- The part holds the lower, fixed bearing of the upright ball screw that lifts a robot's arm.
- Datum: x forward from the milled seat on the column behind, y to the left from the frame's middle, z = 0 at the bearing's plate face.
- Column: three M10 screws come through it at y = -110, 0 and 110.
- Side walls: inner faces at y = ±203.
- Screw axis: x 118, y -128. The bearing is 100 mm across, with eight M8 screws on an 80 mm circle, and stands on top. Its lock nut is 45 mm across and needs a socket from below.
- A brake hangs underneath on the same axis, with three M4 screws on 128.
- Two rubber buffers with M8 studs stand at x 60, y ±181.
- Load: up to 17 kN, pulling the bearing upward.
- 12 needed a year.

The load is upward and close to one wall, so I span the frame with one flat plate, 200 x 406 x 20 mm, held on three edges. It is laser-cut from S235, then milled on its edges and bored lying flat.

Even if the column gave no help, 17 kN at 75 mm from the right wall would bend it by 17 x 75 x 331 / 406 = 1.04 kN m. Across the bored section that is about 130 MPa, against a yield of 225. The right wall then takes 13.9 kN. The two 10 mm dowels in that edge stand at x 18 and 140, so the front one takes 13.9 x 100 / 122 = 11.4 kN, and carries it at 145 MPa without counting on friction. Three M10 screws a side clamp the joint.

The bearing sits in a seat 3 mm deep that fixes its axis. The hole below it is 62 mm, wide enough for a socket round the lock nut. A window of 105 x 130 on the idle side saves 2 kg. Four 6.6 mm holes hold the plate on the mill's table.

CAD program (CadQuery, mm):

```python
"""Screw shelf. Here the column's seat is x = -390, and z = 0 is the underside, with the bearing's face at z = 17, on the floor of its seat: for the brief's datum add 390 to x and take 17 from z."""

import math
import cadquery as cq

FACING = 1  # what the mill takes off a rolled face or a cut edge where something seats
LIFT_SUPPORT = {"od": 100, "pcd": 80, "count": 8, "way": 62, "sunk": 3}  # way: the hole in its plate; sunk: the depth of its seat there
BRAKE_PCD = 128
BLOCK_H = 45
PLATE_T = 20
WALL_IN = 203
LIFT_BUFFER_U, LIFT_BUFFER_V = -330, 181
CARRIAGE_T = PLATE_T - FACING
SLIDE_U = -326
COLUMN_SEAT = SLIDE_U - CARRIAGE_T - BLOCK_H
LIFT_AXIS = (-272, -128)
SHELF_END = -190
SHELF_SCREWS_V = (-110, 0, 110)
SHELF_WINDOW = ((-345, -240), (35, 165))
HOLD_DOWN = 6.6  # holes by which wide plates are screwed to the mill's table
SHELF_HOLDS = [(u, v) for u in (-365, -215) for v in (-40, 100)]
SHELF_EDGE = {"screws": (-352, -290, -215), "dowels": (-372, -250)}  # along the edge
EDGE_THREAD = 18
DOWEL_HOLE = 16
THREAD = {3: 0.5, 4: 0.7, 5: 0.8, 6: 1, 8: 1.25, 10: 1.5, 12: 1.75, 16: 2, 20: 2.5}
CORE = {3: 2.5, 4: 3.3, 5: 4.2, 6: 5, 8: 6.8, 10: 8.5, 12: 10.2, 16: 14, 20: 17.5}
LEAD_IN = 0.5
REAM_STOCK, REAM_SHORT, DRILL_POINT = 0.3, 0.5, 118  # on the diameter; short of the drill; degrees


def polar(r, angle, centre=(0, 0)):
    return centre[0] + r * math.cos(math.radians(angle)), centre[1] + r * math.sin(math.radians(angle))


def circle(pcd, count, start=0, centre=(0, 0)):
    return [polar(pcd / 2, start + 360 * k / count, centre) for k in range(count)]


BRAKE_HOLES, LIFT_BUFFERS = circle(BRAKE_PCD, 3, 90, LIFT_AXIS), [(LIFT_BUFFER_U, side * LIFT_BUFFER_V) for side in (-1, 1)]


def into(face, points, hole):
    """Copies of a hole that run into a piece along the normal of that plane."""
    return cq.Workplane(face).pushPoints(points).eachpoint(lambda place: hole.moved(place), useLocalCoordinates=True)


def turned(*profile):
    """A hole from its radii and depths."""
    return cq.Workplane("XZ").polyline([(0, 0), *profile]).close().revolve(360, (0, 0), (0, 1)).val()


def blind_thread(d, depth):
    core, end = CORE[d] / 2, depth + 3 * THREAD[d]
    return turned((d / 2, 0), (d / 2, depth), (core, depth), (core, end), (0, end))


def blind_reamed(d, depth):
    """The drill runs on past the reamer, and ends in its point."""
    r, end = (d - REAM_STOCK) / 2, depth + REAM_SHORT
    point = r / math.tan(math.radians(DRILL_POINT / 2))
    return turned((d / 2, 0), (d / 2, depth), (r, depth), (r, end), (0, end + point))


def box(xs, ys):
    return [(xs[0], ys[0]), (xs[1], ys[0]), (xs[1], ys[1]), (xs[0], ys[1])]


def support_holes(support, centre=(0, 0)):
    return circle(support["pcd"], support["count"], 180 / support["count"], centre)


window = cq.Workplane("XY").polyline(box(*SHELF_WINDOW)).close().extrude(PLATE_T).edges("|Z").fillet(15)

plate = (
    cq.Workplane("XY")
    .polyline(box((COLUMN_SEAT, SHELF_END), (-WALL_IN, WALL_IN)))
    .close()
    .extrude(PLATE_T)
    .cut(window)
)

# A bored seat with its lead-in
plate = (
    plate.faces(">Z")
    .workplane(origin=(0, 0, 0))
    .pushPoints([LIFT_AXIS])
    .cboreHole(LIFT_SUPPORT["way"], LIFT_SUPPORT["od"], LIFT_SUPPORT["sunk"])
    .faces(">Z")
    .edges(cq.selectors.RadiusNthSelector(-1))
    .chamfer(LEAD_IN)
)

plate = (
    plate.faces(">Z")
    .workplane(origin=(0, 0, 0))
    .pushPoints(support_holes(LIFT_SUPPORT, LIFT_AXIS) + LIFT_BUFFERS)
    .hole(8)
    .pushPoints(SHELF_HOLDS)
    .hole(HOLD_DOWN)
)

plate = plate.cut(into(cq.Plane.XY(), BRAKE_HOLES, blind_thread(4, 12)))

column_edge = cq.Plane.YZ(origin=(COLUMN_SEAT, 0, PLATE_T / 2))
plate = plate.cut(into(column_edge, [(v, 0) for v in SHELF_SCREWS_V], blind_thread(10, EDGE_THREAD + 6)))

# The threads and dowel holes in the edges that lie against the walls
for side in (-1, 1):
    wall_edge = cq.Plane(origin=(0, side * WALL_IN, PLATE_T / 2), xDir=(1, 0, 0), normal=(0, -side, 0))
    plate = plate.cut(into(wall_edge, [(u, 0) for u in SHELF_EDGE["screws"]], blind_thread(10, EDGE_THREAD)))
    plate = plate.cut(into(wall_edge, [(u, 0) for u in SHELF_EDGE["dowels"]], blind_reamed(10, DOWEL_HOLE)))

result = plate
```
